Two shafts of a worm gearbox end in ball bearings at openings in the housing. We need one closed cup for both places, to carry the bearing and keep the grease in.

The datum is the outside face of the housing. The opening is 30 mm across, in a wall 3 mm thick at its thinnest, which may be tapped. The bearing is 10 x 22 x 6; its outer end must stop 2 mm inside the datum. Its outer ring has to slide in by hand, already on the shaft, and the shaft's end is flush with the ring.

The worm pushes outward with up to 200 N. Outside the housing a circle of 50 mm is free. The yearly need is 6,000.

What matters is that the bearing sits true to the housing opening. I turn the cup from 6061-T6 bar and cut spigot and bearing seat in one holding, so they share an axis.

The spigot is 29.97 mm for the 30 mm opening and reaches 8 mm in. The seat is 22.02 mm and 6 mm deep, so the ring slides, and its shoulder lies 2 mm inside the datum as asked. Behind the shoulder an 18 mm recess, 1.5 mm deep, keeps the inner ring and shaft end from rubbing. The floor stays closed and 3.5 mm thick, so no seal is needed.

A flange 45 mm across and 3 mm thick takes three M3 screws on a 37 mm circle. They share 200 N, under 70 N each, and M3 still finds thread in a 3 mm wall.

CAD program (build123d, mm):

```python
"""Bearing cup."""

from collections import namedtuple
from math import cos, radians, sin, tan
from build123d import *

Z = Vector(0, 0, 1)
CLEAR = {3: 3.4, 4: 4.5, 5: 5.5, 6: 6.6, 8: 9}  # ISO 273 medium clearance holes
DRILL_POINT = 118
Turned = namedtuple("Turned", "outside inside", defaults=[()])
Drilling = namedtuple("Drilling", "at along d depth kind thread length pitch mouth", defaults=["drilled", 0, 0, 0, 0])


def stepped(start, *steps, edge=0.5):
    """The outside of a shaft from its steps (diameter, end); ends and shoulders are chamfered, narrow grooves are not."""
    ends, points = [start, *(z for _, z in steps)], []
    for k, (d, z) in enumerate(steps):
        def broken(other):
            if not 0 <= other < len(steps):
                return edge
            return edge if d - steps[other][0] > 2.4 * edge and ends[other + 1] - ends[other] > 1.6 else 0
        low, high = broken(k - 1), broken(k + 1)
        points += [(d - 2 * low, ends[k])] * bool(low) + [(d, ends[k] + low), (d, z - high)] + [(d - 2 * high, z)] * bool(high)
    return points


def bored(start, *steps, edge=0.3):
    """The inside of a sleeve from its steps (diameter, end), with a lead-in at each open mouth."""
    ends = [start, *(z for _, z in steps)]
    points = [p for k, (d, z) in enumerate(steps) for p in ((d, ends[k]), (d, z))]
    (first, low), (last, high) = points[0], points[-1]
    return ([(first + 2 * edge, low), (first, low + edge)] if first else points[:1]) + points[1:-1] + ([(last, high - edge), (last + 2 * edge, high)] if last else points[-1:])


def polar(radius, angle, z=0):
    return Vector(radius * cos(radians(angle)), radius * sin(radians(angle)), z)


FLOAT_FIT = 0.02
CUP_SEAT, CUP_FLANGE, CUP_SCREWS = 30, 3, [polar(18.5, a) for a in (60, 180, 300)]
BEARING_CUP = Turned(stepped(-8, (CUP_SEAT - 0.03, 0), (45, CUP_FLANGE)), bored(-8, (22 + FLOAT_FIT, -2), (18, -0.5), (0, CUP_FLANGE)))
BEARING_CUP_HOLES = [Drilling(p + Z * CUP_FLANGE, -Z, CLEAR[3], 4) for p in CUP_SCREWS]


def half_section(shape):
    inside = list(shape.inside) or [(0, shape.outside[0][1]), (0, shape.outside[-1][1])]
    with BuildSketch(Plane.XZ) as sketch:
        Polygon(*[(d / 2, z) for d, z in [*shape.outside, *reversed(inside)]], align=None)
    return sketch.sketch


def drill(holes):
    tools = []
    for h in holes:
        point = 0 if h.kind == "flat" else h.d / 2 / tan(radians(DRILL_POINT / 2))
        mouth = [(h.thread, 0), (h.thread, h.length), (h.d, h.length)] if h.thread else [(h.mouth, 0), (h.d, (h.mouth - h.d) / 2)] if h.mouth else [(h.d, 0)]
        section = Plane(origin=h.at, z_dir=h.along) * half_section(Turned([*mouth, (h.d, h.depth)], [(0, 0), (0, h.depth + point)]))
        tools.append(revolve(section, Axis(h.at, h.along), mode=Mode.PRIVATE))
    if tools:
        add(tools, mode=Mode.SUBTRACT)


shape = BEARING_CUP
holes = BEARING_CUP_HOLES
hexagon = 0

with BuildPart() as part:
    revolve(half_section(shape), Axis.Z)
    if hexagon:
        with BuildSketch(Plane.XY.offset(shape.outside[0][1])):
            RegularPolygon(hexagon / 2, 6, major_radius=False, rotation=30)
        extrude(amount=shape.outside[-1][1] - shape.outside[0][1], mode=Mode.INTERSECT)
    drill(holes)

result = part.part
```
